An inspection robot of 310 kg is lifted by crane through its plastic cover. We need the post that brings the lifting point from the hull up to the cover, at the front; two per robot, 240 a year.

Measured from the top of the steel ear that it stands on:
- The ear is 20 mm thick, with a 13 mm hole on the post's axis.
- The post ends level with the cover, at 78 mm. The cover's hole there is 35 mm wide.
- The top takes an eye bolt DIN 580 M10, which pulls about 35 mm above its seat. Between lifts, a button head screw M10 x 12 closes the hole against rain.

Assume that two posts carry everything on slings at 45 degrees: 1,520 N up and 1,520 N sideways on each. Rain reaches the post.

The sideways pull decides the section: 1,520 N x (78 + 35) mm = 172 N m at the foot. A hexagon bar of 27 mm across flats has a section modulus of about 1,980 mm³ over its corners, less the thread in its foot, so S355 sees some 87 MPa. Its corners measure 31 mm and pass the 35 mm hole.

An M12 bolt comes up through the ear. Tipping over a flat, 13.5 mm from the axis, loads it with about 14 kN, which a tightened M12 bolt carries. The post has 24 mm of thread for it, and 20 mm of M10 at the top for the eye.

Hexagon bar needs only sawing, facing to length and tapping at both ends, and its flats take a spanner while the bolt is tightened. The facing leaves both ends flat and square to their threads, so that the eye bolt's collar and the ear bear all round. Then it is painted.

CAD program (OpenSCAD, mm):

```openscad
// Front lifting post.

$fn = 96;

PITCH = [[10, 1.5], [12, 1.75]];
TOP_Z = 520;
TOP_STOCK = 1;
EARS_Z = TOP_Z + TOP_STOCK;
LIFTING_HEX = 27;
top = 599;  // top of the front lifting post above the floor
eps = 0.01;

// Blind tapped hole: the thread, and the core hole two pitches deeper with the drill's point.
module tap(d, depth) {
    pitch = lookup(d, PITCH);
    r = (d - pitch) / 2;
    floor_z = -depth - 2 * pitch;
    rotate_extrude()
        polygon([
            [0, eps], [d / 2, eps], [d / 2, -depth], [r, -depth],
            [r, floor_z], [0, floor_z - r * tan(20)]
        ]);
}

difference() {
    cylinder(h = top - EARS_Z, r = LIFTING_HEX / 2 / cos(30), $fn = 6);
    rotate([180, 0, 0]) tap(12, 24);
    translate([0, 0, top - EARS_Z]) tap(10, 20);
}
```
